- Protects the spinning lidar on top of a cleaning robot when it runs under furniture, and lets the laser look out all round.
- Datum: the lidar's axis, on top of its fixing ears; y forward.
- The rotor is 64 mm across and ends at height 24. Its lenses, 7 mm wide, look out at height 15.6.
- Four ears of the lidar, with 2.9 mm screws at (±46, −11) and (±44, 18), carry the guard too.
- The robot's cover has a hole of 85 mm from height 7.8 to 10; the deck under it begins at height 5.8.
- A flat cap, 75 mm across, is stuck on top. Guard and cap together stay below height 32.
- The robot can push with 30 N against an edge.
- 60,000 pieces a year; indoor use.

The laser needs a clear band, so the guard is two rings joined by only three posts. The window between them is 8.7 mm high, for 7 mm lenses. Each post is 4.6 mm wide and hides about 7° of the view.

A push of 30 N, shared by three posts, bends each at about 10 × 8.7/2 ÷ 3.6 mm³ = 12 MPa, which ABS stands well.

Windows in a ring would normally need slides in the mould. Here the lower ring's bore, 79 mm, is wider than the upper ring's outside, 78 mm, and the posts lean in between them. Core and cavity can then pass each other in the windows, and the mould just opens.

The lower ring fills the cover's hole with 0.3 mm to spare all round. Four flat ears, 1.6 mm thick, share the lidar's own screws. At the top a flange turns inward to radius 33 and carries the cap.

CAD program (CadQuery, mm):

```python
"""Turret guard."""

from math import atan2, degrees, hypot
import cadquery as cq

DRAFT = 0.6
CLEAR = 3.2
HEIGHT = 97
TURRET_Y, TURRET_R, TURRET_HOLE, TURRET_POSTS = 75, 39, 42.5, (30, 150, 270)
LIDAR_Z, LIDAR_SCREWS = 66, [(-46, 64), (46, 64), (-44, 93), (44, 93)]


def turned(corners, r):
    """A section (r, z) revolved about the z axis, its upper outer edge rounded by r."""
    ring = cq.Workplane("XZ").polyline(corners).close().revolve(360, (0, 0, 0), (0, 1, 0))
    return ring.faces(">Z").edges(cq.selectors.RadiusNthSelector(-1)).fillet(r)


def make_turret_guard():
    """A ring on three posts, between which the laser looks out.

    x and y count from the lidar's axis, but z from the floor under the robot's wheels: the top of the lidar's ears is at z = 68.
    """
    foot = LIDAR_Z + 2
    guard = turned([(TURRET_R + 0.65, foot), (TURRET_HOLE - 0.2, foot), (TURRET_HOLE - 0.35, 79.3), (TURRET_R + 0.5, 79.3)], 1.2)
    guard = guard.union(turned([
        (TURRET_R - 2.2, 88), (TURRET_R, 88), (TURRET_R - 0.1, HEIGHT - 2),
        (33, HEIGHT - 2), (33, HEIGHT - 3.6), (TURRET_R - 2.3, HEIGHT - 3.6),
    ], 0.8))

    post = (
        cq.Workplane("XZ")
        .polyline([
            (TURRET_R - 2, 77), (TURRET_R + 1.2, 77), (TURRET_R + 1.1, 79.3),
            (TURRET_R + 0.5, 80.5), (TURRET_R + 0.06, 88.6), (TURRET_R - 2.1, 88.6),
        ])
        .close()
        .extrude(3, both=True)
        .intersect(cq.Workplane("XY", origin=(25, 0, 90)).rect(50, 4.6).extrude(77 - 90, taper=DRAFT))
    )
    for a in TURRET_POSTS:
        guard = guard.union(post.rotate((0, 0, 0), (0, 0, 1), a))

    inside = cq.Workplane("XY", origin=(0, 0, foot)).circle(TURRET_R + 1).extrude(1.6)
    for screw_x, screw_y in LIDAR_SCREWS:
        x, y = screw_x, screw_y - TURRET_Y
        ear = (
            cq.Workplane("XY", origin=(0, 0, foot))
            .moveTo(x / 2, y / 2)
            .slot2D(hypot(x, y) + 8, 8, degrees(atan2(y, x)))
            .moveTo(x, y)
            .circle(CLEAR / 2)
            .extrude(1.6)
            .cut(inside)
        )
        guard = guard.union(ear)
    return guard


result = make_turret_guard()
```
